Dirt and water thrown up by a robot's drive wheel must not reach the electronics beside it. This part closes the wheel off. Each robot has two, one per side, so 200 a year.

Datum: top of the floor plate over the wheel's centre; x fore and aft, y across, mm.
- Tyre Ø160 × 48; its axle is 20 below the datum at the top of its travel.
- Floor opening for the wheel: 172 × 58, centred.
- A second opening, 54 wide in x, runs from the wheel opening to 63 toward the robot's middle. It must be covered too; moving parts below stay 2.5 under the datum.
- M4 threads in the floor at x ±96, y 0.
- Ø16 posts at x ±105, 18 toward the middle.
- Beside the second opening other units begin at x 33 on one side and −38 on the other; on the opposite wheel these change ends.

A thin curved hood with flanges suits an ABS moulding, and 200 a year justify a simple tool. The wall is 2.4 mm throughout.

The inside follows a Ø178 cylinder about the raised axle, which leaves 9 mm over the tyre. It is 60 mm wide at the floor, 6 mm clear on each side. The side walls lean in by 1.5° so that the part leaves the tool, and the edges are rounded.

Two ears, 14 mm wide, take the M4 screws. At that width they pass the posts with 3 mm to spare.

A flat tab, 60 mm wide and reaching 66 mm from the centre, covers the second opening with 3 mm of overlap. Its edges at ±30 mm clear the nearest unit, at 33 mm, whichever way round the part stands. The arch is symmetrical fore and aft, so one moulding turned by 180° serves the other wheel.

The model, in CadQuery:

```python
"""Wheel arch. Keeps what the tyre throws out of the electrics; its tab covers the second opening in the floor."""

import cadquery as cq

CLEAR = {2.5: 2.7, 3: 3.4, 4: 4.5, 5: 5.5, 6: 6.6}
DRAFT = 1
COVER_WALL = 2.4
FLOOR_Z = 98
FLOOR = 12
FLOOR_TOP = FLOOR_Z + FLOOR
WHEEL_D, WHEEL_WIDTH, TRACK = 160, 48, 326
SWING_Y = 114
SWING_WIDTH = 22
ARCH_D, ARCH_Z, ARCH_WIDTH, ARCH_SPAN, CLAMP_WINDOW = WHEEL_D + 18, WHEEL_D / 2 + 10, WHEEL_WIDTH + 12, 192, 54


def arch_form(wall):
    """The room over a tyre at the top of its travel, grown by wall."""
    tyre = (
        cq.Workplane("XZ")
        .center(0, ARCH_Z - FLOOR_TOP)
        .circle(ARCH_D / 2 + wall)
        .extrude(ARCH_WIDTH, both=True)
    )
    return (
        cq.Workplane("XY")
        .rect(2 * ARCH_D, ARCH_WIDTH + 2 * wall)
        .extrude(ARCH_D / 2, taper=1.5)
        .intersect(tyre)
        .edges("not %LINE")
        .fillet(3 + wall)
    )


def flange(dx, dy, y=0.0):
    """A drafted plate with rounded corners, centred on y."""
    plan = cq.Sketch().rect(dx, dy).vertices().fillet(4)
    return cq.Workplane("XY", origin=(0, y, 0)).placeSketch(plan).extrude(COVER_WALL, taper=3)


ear, tab = ARCH_SPAN / 2 + 6, SWING_Y - SWING_WIDTH / 2 - 6 - TRACK / 2

holes = (
    cq.Workplane("XY")
    .pushPoints([(ARCH_SPAN / 2, 0), (-ARCH_SPAN / 2, 0)])
    .circle(CLEAR[4] / 2)
    .extrude(COVER_WALL, taper=-DRAFT)
)

result = (
    arch_form(COVER_WALL)
    .union(flange(2 * ear, 14))
    .union(flange(CLAMP_WINDOW + 6, -tab, tab / 2))
    .cut(arch_form(0))
    .cut(holes)
)
```
